This is the shaft of a small outrunner motor that drives a propeller directly. Heights are from the motor's mounting face.

- Two ball bearings, 6 mm bore, at 3 to 7 and 11.5 to 15.5 mm. Their inner rings are 7.7 mm across, with shields just outside.
- A rotor cap with a 5.5 mm bore, from 16.6 to 20 mm. It must run true and never slip.
- A propeller with a 5 mm bore, from 20 to 27 mm, then an M5 lock nut 6.8 mm high.
- Below, an M3 x 5 screw holds a 0.5 mm washer against the shaft's end. An O-ring of 1 mm section between washer and lower bearing is to be squeezed by a fifth.

Peak torque is 0.30 N m, thrust 25 N upward, speed 21,500 rpm. The nut clamps with about 1 kN. Propeller strikes happen. Damp air, no oil; 12,000 a year.

Damp air and bearing fits ask for a hard stainless steel, so the shaft is 420: turned and threaded soft, hardened, then ground on the journal and cap seat in one holding, so that the two are concentric.

The journal is 5.99 mm, which lets the inner rings slide and take up their preload. Above it a 7.6 mm collar, 1.1 mm thick, stands on the upper inner ring and stays inside its 7.7 mm edge. The lower end stops at 2.2 mm, leaving 0.8 mm for the 1 mm O-ring: the fifth asked for.

The cap seat is 5.53 mm, a 0.03 mm press in the 5.5 mm bore. The nut also clamps cap and propeller against the collar. At a friction of 0.15, the collar face alone carries 1,000 × 0.15 × 3.3 mm = 0.49 N m, above the peak torque.

The top is 5 mm with an M5 thread, and has a 2 mm bore 8 mm deep. The bottom is tapped M3, 6 mm deep.

The part in CadQuery (millimetres):

```python
"""Motor shaft. The collar stands on the upper bearing. The nut clamps propeller and cap against it with 1 kN, whose friction at the collar alone carries 1.6 times the peak torque."""

import math
import cadquery as cq

M3_CORE = 2.5
LEAD_IN = 0.3
BEARING_BORE = 6
JOURNAL_D = BEARING_BORE - 0.01
TUBE_TOP = 15.5
CAP_CEILING = 16.6
PROP_Z = 20
SHAFT_SEAT_D = 5.53
COLLAR_D = 7.6
SHAFT_Z = 2.2
SHAFT_TOP = 34
PROP_SHAFT_D = 5
END_THREAD = 6
END_DRILL = 8
HOLLOW_D, HOLLOW_DEPTH = 2, 8  # the bore in its upper end


def turned(profile):
    """A solid of revolution about Z from (radius, z) points."""
    return cq.Workplane("XZ").polyline(profile).close().revolve(360, (0, 0), (0, 1))


SHAFT_JOURNAL = [(JOURNAL_D / 2 - LEAD_IN, SHAFT_Z), (JOURNAL_D / 2, SHAFT_Z + LEAD_IN), (JOURNAL_D / 2, TUBE_TOP), (COLLAR_D / 2, TUBE_TOP)]
SHAFT_NOSE = [(PROP_SHAFT_D / 2 - 0.6, SHAFT_TOP), (PROP_SHAFT_D / 2, SHAFT_TOP - 0.6), (PROP_SHAFT_D / 2, PROP_Z - 0.1), (SHAFT_SEAT_D / 2, PROP_Z - 0.7), (SHAFT_SEAT_D / 2, CAP_CEILING), (COLLAR_D / 2, CAP_CEILING)]


def drill_point(d):
    return d / 2 / math.tan(math.radians(59))


hollow = [(HOLLOW_D / 2, SHAFT_TOP), (HOLLOW_D / 2, SHAFT_TOP - HOLLOW_DEPTH), (0, SHAFT_TOP - HOLLOW_DEPTH - drill_point(HOLLOW_D))]
end_hole = [(0, SHAFT_Z + END_DRILL + drill_point(M3_CORE)), (M3_CORE / 2, SHAFT_Z + END_DRILL), (M3_CORE / 2, SHAFT_Z + END_THREAD), (1.5, SHAFT_Z + END_THREAD), (1.5, SHAFT_Z)]

result = turned(end_hole + SHAFT_JOURNAL + SHAFT_NOSE[::-1] + hollow)
```
